Three press studs in a toy circuit's connecting module need to be joined electrically by one conductor, hidden under the module's top. The studs' 2.5 mm rivet tubes stand in line at 0, 28 and 56 mm and clamp 1.8 mm, of which the plastic top takes 1.5; a socket with a 6 mm flat cup presses on the conductor from below at each. The channel around it is 9 mm wide and 65 mm long. It carries 1 A in use and 5 A for a moment if the circuit is shorted, and 50,000 a year are needed.

What the rivets leave, 1.8 - 1.5 = 0.3 mm, is the thickness. Brass strip in that gauge is cheap, conducts well enough and blanks cleanly in one tool. Nickel plating protects the joints from tarnish.

Each stud gets a round eye of 6 mm, the size of the socket's cup, so the rivet clamps over the cup's full face. The holes are 2.6 mm, which lets the 2.5 mm tubes pass.

Between the eyes the strip narrows to 3.2 mm. From end to end its resistance is about 6.2e-8 x 0.056 / (3.2 x 0.3 x 1e-6) = 3.6 milliohm. That loses 4 mV at 1 A and makes 0.09 W at 5 A, so more width would gain nothing.

Fillets of 0.5 mm join strip and eyes. Overall it is 62 x 6 mm and lies freely in the channel.

The model, in OpenSCAD:

```openscad
// Link strip.

$fn = 96;

PITCH = 28; // stud to stud
STRIP_T = 0.3; // conductors
RIVET_HOLE = 2.6;
EYE_D = 6;
STRIP_W = 3.2;

// A conductor's blank: eyes for the snaps' rivets on a strip that runs from x = 0 to length.
module strip_outline(eyes, length, width) {
    difference() {
        offset(r = -0.5) offset(delta = 0.5) {
            translate([0, -width / 2]) square([length, width]);
            for (x = eyes) translate([x, 0]) circle(d = EYE_D);
        }
        for (x = eyes) translate([x, 0]) circle(d = RIVET_HOLE);
    }
}

linear_extrude(STRIP_T) strip_outline([0, PITCH, 2 * PITCH], 2 * PITCH, STRIP_W);
```
